- The rear edge of plastic trays slides along this part, out from under a stack. The stack's holding gear stands on it.
- Datum: lane centre line (y 0), tray plane (z 0), and the cabinet's left end (x 0); mm.
- Trays: 135.9 wide, 7.62 thick. The opposite rail's wall stands at y -68.2; the total play wanted is 0.5.
- Supporting web: top at z -5, y 70 to 80, from x -560 to 172. M4 threads at x -503, -320, -159, -115 and 130; 5 mm dowels at x -370 and 100; all at y 75. Their distance can be 0.2 out.
- An end cover takes up x -562 to -517. At the other end the next rail begins at x 173.2.
- Standing on it at z 13: finger blocks (M4 at x -439.5, -415.5, -218.5, -194.5, y 82), a stop (M4 at x -483, y 74 and 84), a post (M5 at x -177 and -141, y 83). The blocks and the post face the stack at y 68.5, their opposites at y -68.5. A lift lets the bottom tray down between them, past the rail's top and onto the ledge.
- Load: half a 150 N stack. 60 a year.

Half a millimetre of play puts the wall at y 68.2. The ledge below it is 3 mm wide. With the tray pushed fully to the other side, 2.5 mm still lie on it.

The wall's top edge has a 1 mm chamfer at 45° over its whole length. The gear lets a tray stand as far back as y 68.5, so on its way down it would land on a square edge by 0.3 mm and hang there. The chamfer begins at y 69.2, 0.7 mm behind the gear's faces, and leads the tray in to the wall. The blocks and the post overhang it by that 0.7 mm and stand on the flat behind it. I ask the opposite rail's designer for the same chamfer; without it, a tray can hang on that side by the same 0.3 mm.

The web and the gear above fix the height at 18 mm. The width of 25 mm comes from the post's screws: at y 83 they leave 4.7 mm of metal behind an M5 thread.

I saw it from 6061 flat bar, 687 mm long, and rout the ledge and the chamfer. Anodising gives the trays a hard face to slide on.

Five M4 screws hold it down. Their heads are sunk 6 mm, so the gear can stand flat over them.

The two dowels are 470 mm apart. If both sat in round holes, an error of 0.2 would stop the rail going on. The first gets a reamed 5.02 hole, the second a slot 5.04 wide and 7 long. That allows ±1 mm lengthwise, yet the wall stays true across the lane. Both are plugged while the rail is anodised, as the layer could close the round hole onto its dowel.

The part in build123d (millimetres):

```python
"""Infeed rear rail."""

import math
from typing import NamedTuple
from build123d import *

UP = (0, 0, 1)
DOWN = (0, 0, -1)
RIGHT = (1, 0, 0)
FRONT = (0, -1, 0)
BACK = (0, 1, 0)
HOME, CUT = Location(), Mode.SUBTRACT
TRAY_BODY = 315
TRAY_GAP, LEDGE, RAIL_WIDTH, RAIL_TOP = 136.4, 3, 25, 13
WEB = 10
WEB_Y = 70
WEB_TOP = -5
LANE_X = (-560, 2245)
INFEED_STACK = -317
STATION = 700
INFEED_REAR = (LANE_X[0], 172)
END_COVER = 45
POST_FOOT = 8
STACK_END = TRAY_BODY / 2 + 0.5
FINGER_X = 110.5
FINGER_BLOCK = 42
PIN_FIT = 5.02
PIN_SLOT_WIDTH, PIN_SLOT_LENGTH = 5.04, 7  # for the second of two dowels that lie far apart; the width is held within 0.02 and left uncoated
ENTRY, ENTRY_FLARE, ENTRY_DROP = 12, 1.5, 1  # each rail but the lane's first, such as this one, begins with a flared wall and a ramp in its ledge
RAIL_BACK = TRAY_GAP / 2 - LEDGE + RAIL_WIDTH
RAIL_LEAD_IN = 1  # chamfer on the wall's top edge: the stacker lets a tray stand 0.3 behind the wall
SIDE_CLAMP_Z, TRAY_EYE = 4, (-74, 5)  # for other rails of the lane: a side clamp's height, and the face of a tray sensor
PICKER_X = 1731.5
NOZZLE_Y = -56
PICK_X = PICKER_X - NOZZLE_Y
TRAY_EYES = {"infeed front": [-270], "scanner front": [STATION], "output front": [1750, 2070]}
SIDE_CLAMPS = {"scanner rear": STATION, "output rear": PICK_X}
INFEED_STACKER = Pos(INFEED_STACK, 0, 0) * Rot(0, 0, 180)
TURN = Rot(0, 0, 180)
WAYS = {"x": RIGHT, "y": BACK, "z": UP}
PITCH = {3: 0.5, 4: 0.7, 5: 0.8, 6: 1, 8: 1.25, 12: 1.75}
CLEARANCE = {3: 3.4, 4: 4.5, 5: 5.5, 6: 6.6, 8: 9}
COUNTERBORE = {3: 6, 4: 8, 5: 10, 6: 11, 8: 15}


def along(at, way):
    """A place at a point, with its z axis along way."""
    return Location(Plane(at, z_dir=way))


def sketch(axis, at, corners):
    """An outline across an axis: corners (y, z), (x, z) or (x, y), each with its radius if it is rounded."""
    with BuildSketch() as shape:
        Polygon(*[c[:2] for c in corners], align=None)
        for u, v, radius in (c for c in corners if len(c) > 2 and c[2]):
            fillet(shape.vertices().sort_by_distance((u, v, 0))[0], radius)
    return {"x": Plane.YZ.offset(at), "y": Plane.XZ.offset(-at), "z": Plane.XY.offset(at)}[axis] * shape.sketch


def prism(axis, start, end, corners, mode=Mode.ADD):
    extrude(sketch(axis, start, corners), amount=end - start, dir=WAYS[axis], mode=mode)


def rods(points, way, d, length, mode=Mode.ADD):
    with Locations(*[along(p, way) for p in points]):
        Cylinder(d / 2, length, align=(Align.CENTER, Align.CENTER, Align.MIN), mode=mode)


def holes(points, way, d, depth):
    rods(points, way, d, depth, CUT)


class Bolts(NamedTuple):
    """A set of like screws. Their heads bear at seats, sunk by sink; they point along way, and their thread begins grip further on."""
    kind: str
    d: int
    length: float
    grip: float
    way: tuple
    seats: list
    sink: float = 0

    def points(self, depth):
        return [Vector(seat) + Vector(self.way) * depth for seat in self.seats]

    def at(self, place):
        """The same screws, seen from the frame in which place is given."""
        start = place.position
        return self._replace(way=tuple((place * Pos(self.way)).position - start), seats=[tuple((place * Pos(s)).position) for s in self.seats])


def clear(*sets):
    """Clearance holes, counterbored where the heads are sunk."""
    for bolts in sets:
        holes(bolts.points(0), bolts.way, CLEARANCE[bolts.d], bolts.grip)
        if bolts.sink:
            holes(bolts.points(-bolts.sink), bolts.way, COUNTERBORE[bolts.d], bolts.sink)


def thread_depth(bolts):
    return math.ceil(bolts.length - bolts.grip + 1.6 * PITCH[bolts.d])


def tap(*sets, through=0):
    """Tapped holes: through a wall of that thickness, or blind, with the core drilled on."""
    for bolts in sets:
        depth, pitch = through or thread_depth(bolts), PITCH[bolts.d]
        holes(bolts.points(bolts.grip), bolts.way, bolts.d, depth)
        if not through:
            holes(bolts.points(bolts.grip), bolts.way, round(bolts.d - pitch + 0.01, 1), depth + math.ceil(2 * pitch + 0.5))


def dowels(way, points):
    """Dowels across a joint. Half their length is pressed into one piece; they point along way into the other."""
    return Bolts("Dowel pin", 5, 16, 0, way, points)


def hole_and_slot(*pairs, depth=9):
    """A pair's first dowel sits in a reamed hole. The second sits in a slot that points at the first, and takes up the error in their distance."""
    with BuildSketch() as shape:
        SlotOverall(PIN_SLOT_LENGTH, PIN_SLOT_WIDTH)
    for pins in pairs:
        first, second = pins.points(0)
        holes([first], pins.way, PIN_FIT, depth)
        extrude(Plane(second, x_dir=second - first, z_dir=pins.way) * shape.sketch, amount=depth, dir=pins.way, mode=CUT)


def grid(xs, ys, zs):
    return [(x, y, z) for x in xs for y in ys for z in zs]


def both(size):
    return (-size, size)


CAP = "Cap screw"


def rail_bolts(xs, side):
    return Bolts(CAP, 4, 20, 12, DOWN, grid(xs, [side * (WEB_Y + WEB / 2)], [WEB_TOP + 12]), RAIL_TOP - WEB_TOP - 12)


RAIL_BOLTS = {"infeed front": rail_bolts((-503, -320, -159, -115, -15), -1), "infeed rear": rail_bolts((-503, -320, -159, -115, 130), 1),
              "scanner front": rail_bolts((30, 290, 520, 880, 1100, 1320), -1), "scanner rear": rail_bolts((200, 520, 880, 1155), 1),
              "output front": rail_bolts((1365, 1590, 1820, 1865, 2023, 2170), -1), "output rear": rail_bolts((1205, 1500, 1820, 1865, 2023, 2170), 1)}
RAIL_PINS = {name: dowels(UP, grid(xs, [RAIL_BOLTS[name].seats[0][1]], [WEB_TOP])) for name, xs in
             {"infeed front": (-370, -55), "infeed rear": (-370, 100), "scanner front": (60, 1290), "scanner rear": (230, 1125), "output front": (1405, 1975), "output rear": (1235, 1975)}.items()}
FINGER_BLOCK_BOLTS = Bolts(CAP, 4, 50, FINGER_BLOCK, DOWN, grid(both(12), [82], [RAIL_TOP + FINGER_BLOCK]))
POST_BOLTS = Bolts(CAP, 5, 16, POST_FOOT, DOWN, grid((-STACK_END - 18, -STACK_END + 18), [83], [RAIL_TOP + POST_FOOT]))
STOP_BOLTS = Bolts(CAP, 4, 40, 32, DOWN, grid([0], (74, 84), [RAIL_TOP + 32]), 6)
FINGERS = [side * Pos(x, 0, 0) for side in (HOME, TURN) for x in both(FINGER_X)]
STOP_THICK = 16
STACK_STOPS = [Pos(STACK_END + STOP_THICK / 2, 0, 0) * side for side in (HOME, TURN)]


def rail_entry(side, span):
    """The corners of the ramp on which a tray comes onto a rail: along the lip, and back along the wall."""
    start, lip, wall = span[0] - 0.8, side * (TRAY_GAP / 2 - LEDGE), side * TRAY_GAP / 2
    return [(start, lip, -ENTRY_DROP), (start + ENTRY, lip, 0), (start + ENTRY, wall, 0), (start, wall + side * ENTRY_FLARE, -ENTRY_DROP)]


def tray_rail(name, side, span, stacker=None):
    """A rail with a ledge for the JEDEC tray's edge, and the holes of its sensors, its side clamp and the stacker that stands on it."""
    start, end = max(span[0] - 0.8, LANE_X[0] + END_COVER + 1), min(span[1] + 0.8, LANE_X[1] - END_COVER - 1)
    lip, wall = side * (TRAY_GAP / 2 - LEDGE), side * TRAY_GAP / 2
    prism("x", start, end, [(lip, WEB_TOP), (side * RAIL_BACK, WEB_TOP), (side * RAIL_BACK, RAIL_TOP), (wall, RAIL_TOP), (wall, 0), (lip, 0)])
    if span[0] > LANE_X[0]:
        extrude(Face(Wire.make_polygon(rail_entry(side, span))), amount=RAIL_TOP + ENTRY_DROP, dir=UP, mode=CUT)
    clear(RAIL_BOLTS[name])
    hole_and_slot(RAIL_PINS[name], depth=RAIL_TOP - WEB_TOP)
    for x in TRAY_EYES.get(name, ()):
        holes([(x, -RAIL_BACK, TRAY_EYE[1])], BACK, 8, RAIL_WIDTH)  # M8 x 1
    if name in SIDE_CLAMPS:
        for d, depth in ((10, 8), (9, 12), (4.5, RAIL_WIDTH)):  # M10 x 1, and the rod's way
            holes([(SIDE_CLAMPS[name], RAIL_BACK, SIDE_CLAMP_Z)], FRONT, d, depth)
    if stacker:
        tap(*[FINGER_BLOCK_BOLTS.at(stacker * place) for place in FINGERS], *[STOP_BOLTS.at(stacker * place) for place in STACK_STOPS], *[post_bolts(hand).at(stacker) for hand in (1, -1)])


def post_bolts(hand):
    return POST_BOLTS._replace(seats=[(x, hand * y, z) for x, y, z in POST_BOLTS.seats])


with BuildPart() as rail:
    tray_rail("infeed rear", 1, INFEED_REAR, INFEED_STACKER)
    chamfer(rail.edges().group_by(Axis.Z)[-1].sort_by(Axis.Y)[0], RAIL_LEAD_IN)

result = rail.part
```
